This is the lower half of a toy aircraft's hand controller. Datum: the table under its middle, x right, y away from the pilot, z up, in mm.
- Meets the top shell at z 20 on a 132 x 92 outline, and locates it sideways.
- Four 2.2 mm screws from below, at (±56, -22) and (±21.5, 31.5), clamp a circuit board whose underside is at z 18.
- Holds three AAA cells along x, side by side at 10.8 pitch, the middle one at y 6, polarity alternating.
- Holds four 0.4 thick contact plates at the cells' ends, with studs 1.4 high. A spring, 4.8 long when fitted, sits at each cell's negative end, and two of the plates have a 2.4 wide tag that passes up through the roof. A reversed cell must not touch a positive stud.
- A door closes the cells from below: two front tabs at x ±14, one 2.2 mm screw at (0, 29.3), kept in the door by a 4 x 0.4 washer behind it.
- A phone clamp's tongue, 15 x 2.6, plugs into the rear at z 13.
- A buzzer sounds above (-40, -8).
- 200,000 a year; it must survive a 1 m boxed drop.

The shell has to carry cells, screws and a clamp, yet stay cheap at 200,000 a year. I mould it in ABS, with side walls of about 1.9 mm. The cell room and the screw wells all open downward, so the outer mould half forms them and only the clamp's slot needs a slide.

A 0.9 mm lip rises 1.4 mm above the edge and locates the top shell. Each screw well ends in a 1.6 mm seat right under the board, so the screw clamps board and shells together.

The contacts slide up behind rails. In front of each positive stud, guards leave a 4.6 mm gap and stand about 0.6 mm proud of the stud. A pip passes, but a cell's flat end doesn't. Plus and minus signs are sunk 0.3 mm into the roof.

The clamp's slot is 15.6 x 3 mm. It runs on through a bulkhead behind the rear wall, tied to it by two ribs, so a tongue long enough to reach it is held at two places against the phone's tilt. Six 1.4 mm holes let the buzzer out.

The part in build123d (millimetres):

```python
"""Bottom shell."""

import math
from build123d import *

WALL = 1.6
SIDE_WALL = 1.9
SEAM_Z, REVEAL = 20.0, 0.4
SEAM_FOOT = SEAM_Z - REVEAL / 2
LIP, LIP_TOP, LIP_GAP = 0.9, 21.2, 15.0
PLAN = [(29.5, -35.2, 30), (68.1, -54.6, 17.5), (60.5, 46.7, 15), (31, 46.7, 16), (21.3, 40.9, 3.5), (14.3, 47.3, 8), (0, 49.8, 40)]
SOLE = [(27, -21.8, 30), (61.6, -39, 11), (55, 38.5, 9), (30, 38.5, 14), (21, 36.5, 10), (13, 38.3, 12), (0, 39, 45)]
BELLY = [(SEAM_FOOT, 0), (15, 0.015), (10.5, 0.06), (6.5, 0.18), (3.5, 0.38), (1.3, 0.66), (0, 1)]  # height, share of the way from plan to sole
BOARD_Z = 18.0
SHELL_SCREWS = [(s * x, y) for s in (1, -1) for x, y in ((56, -22), (21.5, 31.5))]
PILOT_D = 1.75
CLEAR_D = 2.4
BOSS_D = 4.6
WELL_D = 4.9
CELL_L = 44.3
CELL_PITCH = 10.8
CELL_Y = 6.0
CELL_WAYS = (1, -1, 1)  # the side of each cell's plus
CONTACT_T = 0.4
CONTACT_W = 8.4
STUD_H = 1.4
SPRING_L = 4.8
TAG_W = 2.4
RAIL_LIP, PIP_GAP = (0.95, 2.45), 4.6  # at each plus the lips stand 0.6 before the stud, and pass only a cell's pip
SIGN_X, SIGN, SIGN_DEEP = 17.0, (4.5, 1.0), 0.3
ROOM_X, ROOM_Y, ROOM_TOP = (CELL_L + STUD_H + SPRING_L) / 2 + CONTACT_T, 1.5 * CELL_PITCH + 0.2, 12.2
DOOR_T, DOOR_X, DOOR_Y, DOOR_TABS, DOOR_SCREW_Y, DOOR_SCREW_Z = 1.5, 27.8, (-16.5, 33.5), (-14, 14), 29.3, 2.0
DOOR_TAB_Z = 2.05
DOOR_SLOT = 3.5
DOOR_BOSS_Z, KEEPER_D, KEEPER_T = DOOR_SCREW_Z + 1.2, 4.0, 0.4
MOUNT_W, MOUNT_Z, MOUNT_Y, MOUNT_TOP, MOUNT_RIB = 15.6, (11.5, 14.5), (36.6, 38.0), 17.4, 1.2  # takes the 15 x 2.6 tongue of the phone clamp, a plug-in accessory
BUZZER_AT = (-40, -8)


def tan(degrees):
    return math.tan(math.radians(degrees))


def polar(r, degrees, z=0.0, side=0.0):
    """The point r along that direction and side to the left of it."""
    return Vector(r, side, z).rotate(Axis.Z, degrees)


def post(at, d, z0, z1, draft=0.75):
    """A round boss or hole: d across at z0, narrowing by the draft toward z1."""
    plane = Plane((at[0], at[1], z0), x_dir=(1, 0, 0), z_dir=(0, 0, z1 - z0))
    high = abs(z1 - z0)
    return Solid.make_cone(d / 2, d / 2 - high * tan(draft), high, plane) if draft else Solid.make_cylinder(d / 2, high, plane)


def slab(xs, ys, z0, z1, draft=0.0):
    """A block between xs and ys at z0, narrowing by the draft toward z1."""
    (x0, x1), (y0, y1), k = sorted(xs), sorted(ys), abs(z1 - z0) * tan(draft)
    if not draft:
        return Solid.make_box(x1 - x0, y1 - y0, abs(z1 - z0), Plane((x0, y0, min(z0, z1))))
    rings = [Wire.make_polygon([(x0 + e, y0 + e, z), (x1 - e, y0 + e, z), (x1 - e, y1 - e, z), (x0 + e, y1 - e, z)]) for e, z in ((0, z0), (k, z1))]
    return Solid.make_loft(rings, ruled=True)


def span(width, middle=0.0):
    return middle - width / 2, middle + width / 2


def profile(points, place):
    """A face through points; a point given as [u, v] is the middle of an arc."""
    edges, last, middle = [], place(*points[0]), None
    for point in [*points[1:], points[0]]:
        if isinstance(point, list):
            middle = place(*point)
            continue
        edges.append(Edge.make_line(last, place(*point)) if middle is None else Edge.make_three_point_arc(last, middle, place(*point)))
        last, middle = place(*point), None
    return Face(Wire(edges))


def turned(points, at=(0, 0)):
    """The profile (r, z) revolved about the upright through at."""
    return Solid.revolve(profile(points, lambda r, z: Vector(at[0] - r, at[1], z)), 360, Axis((at[0], at[1], 0), (0, 0, 1)))


def pilot(at, d, z, deep):
    """The hole for a thread-forming screw that enters upward at z, with its lead-in."""
    return turned([(0, z - 0.1), (0.68 * d, z - 0.1), (d / 2 + 0.03, z + 0.2 * d), (d / 2 + 0.03 - deep * tan(0.55), z + deep), (0, z + deep)], at)


def both_halves(half):
    return [*half, *((-x, y, r) for x, y, r in half[::-1] if x)]


def contour(corners, inset=0.0, height=0.0):
    """The outline through corners (x, y, radius), anticlockwise and moved in by inset. height is a level, or a function of x and y."""
    points, bends = [Vector(x, y) for x, y, _ in corners], []
    for k, (p, (_, _, radius)) in enumerate(zip(points, corners)):
        a, b = (p - points[k - 1]).normalized(), (points[(k + 1) % len(points)] - p).normalized()
        turn = math.atan2(a.cross(b).Z, a.dot(b))
        inward = (a + b).rotate(Axis.Z, 90).normalized()
        p += inward * (inset / math.cos(turn / 2))
        r = radius and max(radius - inset if turn > 0 else radius + min(inset, 1.5), 0.3 * radius)
        reach = r * abs(math.tan(turn / 2))
        bends.append((p - a * reach, p + inward * math.copysign(r / math.cos(turn / 2) - r, turn), p + b * reach))
    edges = []
    for k, (start, middle, end) in enumerate(bends):
        edges += [Edge.make_three_point_arc(start, middle, end)] if corners[k][2] else []
        edges.append(Edge.make_line(end, bends[(k + 1) % len(bends)][0]))
    if not callable(height):
        return Wire(edges).translate((0, 0, height))
    lifted = lambda p: (p.X, p.Y, height(p.X, p.Y))
    return Wire([Edge.make_spline([lifted(e @ (k / 8)) for k in range(9)], parameters=list(range(9))) for e in edges])


def level(z):
    return lambda x, y: z


def sloped(corners, z0, z1, inset0, inset1):
    return Solid.make_loft([contour(corners, inset0, z0), contour(corners, inset1, z1)], ruled=True)


OUTLINE = both_halves(PLAN)
SIDES = (1, -1)
CELL_ROWS = [CELL_Y + k * CELL_PITCH for k in (-1, 0, 1)]


def belly(wall):
    """The bottom shell's body, or with wall the room inside it."""
    rings = []
    for z, share in BELLY:
        corners = both_halves([tuple(a + (b - a) * share for a, b in zip(p, q)) for p, q in zip(PLAN, SOLE)])
        inset, rise = wall * (1 - share) ** 0.8, wall * 0.9 * share**0.6
        rings.append(contour(corners, inset, level(z + rise + (2.0 if wall and z == SEAM_FOOT else 0))))
    return Solid.make_loft(rings)


def door_plan(gap):
    y0, y1 = DOOR_Y[0] - gap, DOOR_Y[1] + gap
    return both_halves([(DOOR_X + gap, y0, 2), (DOOR_X + gap, y1 - 9, 2), (4.5 + gap, y1 - 9, 1.5), (4.5 + gap, y1, 4)])


def mount_slot():
    """Runs through the rear wall and the bulkhead behind it."""
    rings = [Wire.make_polygon([(x, y, z) for x, z in ((-half, MOUNT_Z[0] - e), (half, MOUNT_Z[0] - e), (half, MOUNT_Z[1] + e), (-half, MOUNT_Z[1] + e))])
             for y in (MOUNT_Y[0] - 1, 70) for e in [(y - MOUNT_Y[0]) * tan(0.55)] for half in [MOUNT_W / 2 + e]]
    return Solid.make_loft(rings, ruled=True)


with BuildPart() as shell:
    add(belly(0))
    add(sloped(OUTLINE, SEAM_FOOT - 0.5, LIP_TOP, SIDE_WALL - LIP, SIDE_WALL - LIP + 0.05) - slab(span(2 * LIP_GAP), (-40, -25), SEAM_FOOT, 25))
    add(belly(SIDE_WALL), mode=Mode.SUBTRACT)
    # cell room, door seat and screw wells
    add([slab(span(2 * (ROOM_X + WALL)), span(2 * (ROOM_Y + WALL), CELL_Y), ROOM_TOP + WALL, 1, -0.6), sloped(door_plan(0), 1, DOOR_T + WALL, -WALL - 0.2, -WALL)])
    add([post((0, DOOR_SCREW_Y), BOSS_D, 12, 2, -1), post((0, DOOR_SCREW_Y), WELL_D + 5.2, DOOR_BOSS_Z + WALL, 2, -1)])
    add(slab(span(WELL_D + 5), (CELL_Y + ROOM_Y + 1, DOOR_SCREW_Y), DOOR_BOSS_Z + WALL, 2, -1))
    # the phone clamp's seat: a bulkhead, tied to the rear wall by two ribs
    x = MOUNT_W / 2 + WALL
    add([rib & belly(0.5) for rib in (slab(span(2 * (x + MOUNT_RIB) + 0.4), MOUNT_Y, MOUNT_TOP, 0, -0.55), *(slab((s * x, s * (x + MOUNT_RIB)), (MOUNT_Y[0] + 0.5, 52), MOUNT_TOP, 0, -0.55) for s in SIDES))])
    add([post(at, WELL_D + 2.4, BOARD_Z, 0.5, -0.75) & belly(0.5) for at in SHELL_SCREWS])
    add([slab(span(2 * ROOM_X), span(2 * ROOM_Y, CELL_Y), ROOM_TOP, -1, -0.6), sloped(door_plan(0.2), -1, DOOR_T, -0.05, 0)], mode=Mode.SUBTRACT)
    add([post(at, WELL_D, BOARD_Z - WALL, -1, -0.75) for at in SHELL_SCREWS], mode=Mode.SUBTRACT)
    # cradle ribs between the cells, and the rails that the contacts slide behind
    add([slab(span(36), span(1.2, CELL_Y + s * CELL_PITCH / 2), ROOM_TOP + 0.5, ROOM_TOP - 2.6, 2) for s in SIDES])
    land = CELL_PITCH - CONTACT_W
    for s in SIDES:
        for y in (CELL_Y - 1.5 * CELL_PITCH, CELL_Y + s * CELL_PITCH / 2, CELL_Y + 1.5 * CELL_PITCH):
            add(slab((s * (ROOM_X + 0.6), s * (ROOM_X - 1.5)), span(land, y), ROOM_TOP + 0.3, DOOR_T + 0.1, 0.5))
            add(slab([s * (ROOM_X - u) for u in RAIL_LIP], span(land + 1.6, y), ROOM_TOP + 0.3, DOOR_T + 0.1, 0.5) & slab(span(60), span(2 * ROOM_Y + WALL, CELL_Y), 0, 20))
    # guards that keep a reversed cell off the plus studs
    for s, y in zip(CELL_WAYS, CELL_ROWS):
        reach = lambda k: min(CELL_PITCH - CONTACT_W / 2 + 0.8, abs(CELL_Y + k * ROOM_Y - y) + 0.5)
        add([slab([s * (ROOM_X - u) for u in RAIL_LIP], (y + k * PIP_GAP / 2, y + k * reach(k)), ROOM_TOP + 0.3, DOOR_T + 0.1, 0.5) for k in SIDES])
    holes = [post(at, CLEAR_D, BOARD_Z - WALL - 1, BOARD_Z + 1, 0) for at in SHELL_SCREWS]
    holes += [pilot((0, DOOR_SCREW_Y), PILOT_D, DOOR_BOSS_Z + KEEPER_T + 0.1, 6.5), post((0, DOOR_SCREW_Y), WELL_D + 2.4, 1, DOOR_BOSS_Z, 0)]
    holes += [post((0, DOOR_SCREW_Y), KEEPER_D + 0.3, 2, DOOR_BOSS_Z + KEEPER_T + 0.1, 0), mount_slot()]
    # the cells' polarity, sunk in the room's roof
    holes += [slab(span(SIGN[0], s * SIGN_X), span(SIGN[1], y), ROOM_TOP - 1, ROOM_TOP + SIGN_DEEP) for s in SIDES for y in CELL_ROWS]
    holes += [slab(span(SIGN[1], s * SIGN_X), span(SIGN[0], y), ROOM_TOP - 1, ROOM_TOP + SIGN_DEEP) for s, y in zip(CELL_WAYS, CELL_ROWS)]
    holes += [slab((s * ROOM_X, s * (ROOM_X - 1.0)), span(TAG_W + 0.6, CELL_Y + s * CELL_PITCH), ROOM_TOP - 0.01, ROOM_TOP + WALL + 1) for s in SIDES]
    holes += [slab(span(6.6, x), (DOOR_Y[0] - 0.2, DOOR_Y[0] + DOOR_SLOT), 1, 5) for x in DOOR_TABS]
    holes += [slab(span(6.6, x), (DOOR_Y[0] - 2.5, DOOR_Y[0]), DOOR_TAB_Z - 0.05, 5) for x in DOOR_TABS]
    holes += [post((BUZZER_AT[0] + p.X, BUZZER_AT[1] + p.Y), 1.4, -1, 3, 0) for p in (polar(2.8, a) for a in range(0, 360, 60))]
    add(holes, mode=Mode.SUBTRACT)

result = shell.part
```
